In a robot arm, a crank beside the shoulder moves the forearm through a long link. The link pulls and pushes between two parallel pins, 550 mm apart.

Requirements, with the inner face of the eyes as datum:
- Each pin is 20 mm thick, 20.06 mm over its press length, and held fast in the link. It has a 30 mm head, 3 mm thick, on the outer side, which must not stand proud. The pin's press length ends 1 mm short of the datum.
- The bosses that carry the pins' bearings begin 1 mm inward of the datum.
- A fixed casting lies 25 mm outward of it.
- At one end of travel a hub comes alongside. With the stop buffer there fully pressed, the hub is 19 mm from the link's centre line.
- Peak force is 12.2 kN, either way. There are no side blows.
- Coolant mist, 5 to 40 °C.
- 300 a year; low mass is wanted.

Push decides the section, because a slim link buckles before it crushes. The shank is 34 mm wide and 17 thick, with a groove 4 mm deep along its outer face. Its weaker second moment is about 10,300 mm⁴, so with pinned ends it buckles near π² x 70,000 x 10,300 / 550² = 23.5 kN, almost twice the load. Half the width is 17 mm, which passes the hub with about 2 mm to spare.

I cast it flat in A356: the parting plane runs through the shank, and all sides have draft. The hollow corners where the shank meets the eyes have a radius of 3 mm, because in a casting that is pushed and pulled cracks start at sharp ones. The eyes are 50 mm across and 21 mm thick, which leaves 4 mm to the fixed casting. A 31 mm recess, 3 mm deep, sinks each pin head. Over the 17 mm of press length the pin bears with 12,200 / (20 x 17) = 36 MPa.

Both bores are cut in one set-up, which keeps them parallel. Two 6 mm holes through the shank clamp it for machining.

The part in FreeCAD (millimetres):

```python
"""Link. The datum, the eyes' inner faces, lies at x = -47, and outward is -X. The pins' axes run along X, at z = 0 and z = 550."""

import math
import FreeCAD as App
import Part
from FreeCAD import Vector

ARM = 550
STOCK = 3
LINK_LEFT, LINK_RIGHT, LINK_EYE, LINK_HALF, LINK_THICK, LINK_X = -68, -47, 25, 17, 17, -58
PIN_D = 20
PIN_HEAD = 30
LINK_WIDE = LINK_RIGHT - LINK_LEFT


def bar(points, start, end):
    """A bar along Y with the section (x, z)."""
    corners = [Vector(x, start, z) for x, z in points]
    face = Part.Face(Part.makePolygon(corners + corners[:1]))
    return face.extrude(Vector(0, end - start, 0))


def link_shape():
    """The casting, lying flat: its length along Y and its thickness along Z."""
    half = LINK_THICK / 2
    slope = math.tan(math.radians(3))
    low, high = LINK_X - half, LINK_X + half

    # the shank, with draft to both sides of the parting plane
    narrow = LINK_HALF - half * slope
    shank = bar([(LINK_HALF, LINK_X), (narrow, high), (-narrow, high),
                 (-LINK_HALF, LINK_X), (-narrow, low), (narrow, low)], 0, ARM)
    shank = shank.makeFillet(3, [e for e in shank.Edges
                                 if e.Length > ARM - 1 and abs(e.CenterOfMass.z - LINK_X) > 1])

    eyes = []
    below = LINK_X - (LINK_LEFT - 2)
    above = LINK_RIGHT + 2 - LINK_X
    for y in (0, ARM):
        eyes.append(Part.makeCone(LINK_EYE - below * slope, LINK_EYE, below, Vector(0, y, LINK_X - below)))
        eyes.append(Part.makeCone(LINK_EYE, LINK_EYE - above * slope, above, Vector(0, y, LINK_X)))
    shape = shank.multiFuse(eyes).removeSplitter()

    # where the shank meets the eyes
    creases = [e for e in shape.Edges
               if LINK_HALF < min(e.CenterOfMass.y, ARM - e.CenterOfMass.y) < LINK_EYE]
    shape = shape.makeFillet(3, creases)

    # the pocket, 4 deep, with round ends
    floor = 8 - 4 * math.tan(math.radians(10))
    pocket = bar([(-8, low), (8, low), (floor, low + 4), (-floor, low + 4)], 48, ARM - 48)
    far_end = Part.makeCone(8, floor, 4, Vector(0, ARM - 48, low), Vector(0, 0, 1), 180)
    near_end = far_end.rotated(Vector(0, ARM / 2, 0), Vector(0, 0, 1), 180)
    pocket = pocket.multiFuse([far_end, near_end]).removeSplitter()
    pocket = pocket.makeFillet(3, [e for e in pocket.Edges if abs(e.CenterOfMass.z - low - 4) < 0.01])
    return shape.cut(pocket)


link = link_shape()

for y in (0, ARM):
    # eye faces
    link = link.cut(Part.makeCylinder(LINK_EYE + 1, STOCK + 1, Vector(0, y, LINK_LEFT - STOCK - 1)))
    link = link.cut(Part.makeCylinder(LINK_EYE + 1, STOCK + 1, Vector(0, y, LINK_RIGHT)))
    # pin bore
    link = link.cut(Part.makeCylinder((PIN_HEAD + 1) / 2, 3, Vector(0, y, LINK_LEFT)))
    link = link.cut(Part.makeCylinder(PIN_D / 2, LINK_WIDE + 0.3, Vector(0, y, LINK_LEFT)))

# clamping holes, through to the pocket
for side in (1, -1):
    link = link.cut(Part.makeCylinder(6 / 2, LINK_THICK, Vector(0, ARM / 2 + side * 90, LINK_X - LINK_THICK / 2)))

# stand the link up: its length along Z and its thickness along X
result = link.rotated(Vector(0, 0, 0), Vector(1, 1, 1), 120)
Part.show(result)
```
